A plough's beam rolls about its own axis so that the driver can set it upright. This lever turns it. 500 a year.

It is welded to a round neck 57.15 mm in diameter on the beam's axis. At its other end it carries a tube of 28.6 mm outside diameter and 41 mm length, parallel to the beam's axis and 140 mm from it, also welded. Lever and tube are centred on the same plane across the axis.

A screw pushes or pulls on a block that swivels in the tube. Its force acts 43.5 mm in front of that plane, along a line that passes 99 to 120 mm from the beam's axis, depending on the setting. The rolling moment to hold is up to 800 N·m either way. Outdoors, painted with the beam.

The load is off to one side, so the lever is twisted and bent sideways as well as turned. That sets its thickness. At the worst setting the screw pulls with 800/0.099 = 8.1 kN, of which 5.7 kN acts across the lever and 5.7 along it, each 43.5 mm out of plane. Beside the tube, where the lever is about 38 mm wide, 15.9 mm plate sees about 250 MPa in all. A 12.7 mm plate would reach about 380, over the 355 MPa yield of S355.

So it is laser-cut from 15.9 mm S355. It tapers from about 50 mm at the neck to 36 at the tube, because the bending in its own plane grows toward the neck.

Both ends are cut to arcs that fit the neck and the tube. The arcs set the 140 mm distance in the jig and give the welds a close joint on both faces.

The model, in CadQuery:

```python
"""Tilt arm. The lever by which the tilt screw rolls the beam."""

from math import hypot
import cadquery as cq

T16 = 15.88
NECK_D = 57.15
ARM_ROOT = 52
ARM_TIP = 36
UPPER_AT = (-96, 102)
TUBE_D = 28.575

length = hypot(*UPPER_AT)
neck = cq.Workplane("XY").circle(NECK_D / 2).extrude(T16)
tube = cq.Workplane("XY").center(length, 0).circle(TUBE_D / 2).extrude(T16)

result = (
    cq.Workplane("XY")
    .polyline([(0, -ARM_ROOT / 2), (length, -ARM_TIP / 2), (length, ARM_TIP / 2), (0, ARM_ROOT / 2)])
    .close()
    .extrude(T16)
    .cut(neck)
    .cut(tube)
)
```
